A robot's battery, about 4.5 kg, is pushed against the tail and then slid 8 mm sideways onto a connector. Two of these parts line it up so that the connector's contacts aren't forced.

All distances are from the outer face of the tower's wall, towards the battery.

- The wall is 2 mm sheet with a 4.5 mm hole, and its inside is accessible.
- With the battery home, its side is 5 mm away. A steel socket in it has a head 1 mm proud and a plain bore of 8.4 mm, 9 mm deep.
- The battery's slide should end against this part.
- The connector begins to engage with 4 mm of travel left. The battery must be aligned by then to within 1 mm, which the connector's floating insert takes up.
- Before sliding, the battery has to pass in front of the part without touching it.
- Outdoor use, many battery changes. 300 of these parts are made a year.

The 8 mm slide sets the length. With the battery home, its socket's face is 4 mm from the wall, so a 12 mm collar 4 mm high forms the stop. Beyond the collar the pin projects 7.5 mm, which leaves 0.5 mm to pass before the slide begins.

The last 3 mm taper to a 3 mm tip that finds the socket. The remaining 4.5 mm are at the full 7.6 mm diameter. They enter with 4.5 mm still to travel, just before the connector engages at 4.

In the 8.4 mm bore the pin has 0.4 mm of play on each side, so two pins in sheet-metal walls don't jam. The connector's 1 mm of float covers that play. An M4 thread in the base takes a screw from inside the wall.

It is turned from 303 stainless bar. Bare stainless suits a sliding surface in the wet, where a coating would wear through.

CAD program (CadQuery, mm):

```python
"""Guide pin. Stands on the tower; the battery slides onto it as far as the collar. It is at full size in its socket before the plug enters."""

import math
import cadquery as cq

TAP_DRILL = {3: 2.5, 4: 3.3, 5: 4.2, 6: 5, 8: 6.8}
RIVET_NUT_HEAD = 1
TOWER_IN = -83
GUIDE_D = 8
GUIDE_COLLAR = 12
GUIDE_L = 11.5
GUIDE_PLAY, GUIDE_TAPER, GUIDE_TIP = 0.4, 3, 3
GUIDE_THREAD = (7.5, 9.5)  # tapped, drilled
BATTERY_IN = -78


def tan(degrees):
    return math.tan(math.radians(degrees))


def turned(*profile):
    """Revolves a profile of (radius, z) points about the z axis."""
    return cq.Workplane("XZ").polyline(profile).close().revolve(360, (0, 0), (0, 1))


def tapped(d, thread, deep):
    """Blind tapped hole up from the origin, with the drill's point."""
    core = TAP_DRILL[d] / 2
    return turned((0, 0), (d / 2, 0), (d / 2, thread), (core, thread), (core, deep), (0, deep + core / tan(59)))


def guide_pin_profile():
    gap, r = BATTERY_IN - RIVET_NUT_HEAD - TOWER_IN, (GUIDE_D - GUIDE_PLAY) / 2
    return [(GUIDE_TIP / 2, GUIDE_L), (r, GUIDE_L - GUIDE_TAPER), (r, gap), (GUIDE_COLLAR / 2, gap), (GUIDE_COLLAR / 2, 0)]


pin = turned((0, GUIDE_L), *guide_pin_profile(), (0, 0))
pin = pin.cut(tapped(4, *GUIDE_THREAD))

result = pin
```
